- Job: the pressure wall and running surface of an air cylinder, 1.72 MPa, with a 76.2 mm stroke at up to 500 mm/s.
- Datum: the front end face, on the axis. The two end blocks bear at 0 and 104.78 mm.
- Each block has a 38.0 mm pilot entering 4 mm, with an O-ring that measures 38.9 mm outside in its groove.
- The piston seals need a finished bore of 38.1 mm. Their lips measure 38.8 mm when free. A nylon band guides the piston.
- Four tie rods run alongside, 25.68 mm from the axis. Their 6.35 mm threads pass during assembly.
- The rods clamp the tube endwise with 22 kN, rising to about 28 kN at 60 °C. The blocks' rod holes open out to within 22.08 mm of the axis at the end faces.
- Indoors, 5 to 60 °C. Low mass is wanted.
- Quantity: 1,000 a year.

End clamping sizes this wall, since pressure alone gives only about 10 MPa. With 44.45 mm outside, each end offers 325 mm², so 28 kN makes 86 MPa, well below 6063-T6's yield of about 170. The outside still passes the tie-rod threads with 0.28 mm to spare.

The tube is turned and bored in one chucking, so the wall is even and the bore true. It is honed, then hard anodised for wear. The bore is made 38.15 mm because the coating closes it by 0.05 mm. Polishing afterwards protects the seals.

Each mouth opens at 30° to 39.1 mm, wider than the free lips and O-rings, so they enter without being cut. The outer edge is broken by only 0.2 mm. The bearing ring then ends at 22.03 mm radius, just inside the blocks' rod holes, and loses no support.

CAD program (CadQuery, mm):

```python
"""Tube."""

import math
import cadquery as cq

IN = 25.4
BORE = 1.5 * IN
STROKE = 3 * IN
SEAL_LEAD = 30  # angle of the lead-ins that seals pass
TUBE_OD = 1.75 * IN
TUBE_L = 1.125 * IN + STROKE
TUBE_COAT = 0.05  # hard anodising, which closes the bore by as much
TUBE_ID = BORE + TUBE_COAT
TUBE_LEAD = 0.8  # opens wider than the cups' free lips and the O-rings
TUBE_EDGE = 0.2  # between this and the lead-in the whole end bears on the block


def tan(degrees):
    return math.tan(math.radians(degrees))


def half_section(*points):
    """A sketch through (diameter, z) points, to revolve about Z."""
    return cq.Workplane("XZ").polyline([(d / 2, z) for d, z in points]).close()


mouth = TUBE_ID + 2 * TUBE_LEAD * tan(SEAL_LEAD)
rim = TUBE_OD - 2 * TUBE_EDGE
result = half_section(
    (mouth, 0), (rim, 0), (TUBE_OD, TUBE_EDGE),
    (TUBE_OD, TUBE_L - TUBE_EDGE), (rim, TUBE_L), (mouth, TUBE_L),
    (TUBE_ID, TUBE_L - TUBE_LEAD), (TUBE_ID, TUBE_LEAD),
).revolve(360, (0, 0, 0), (0, 1, 0))
```
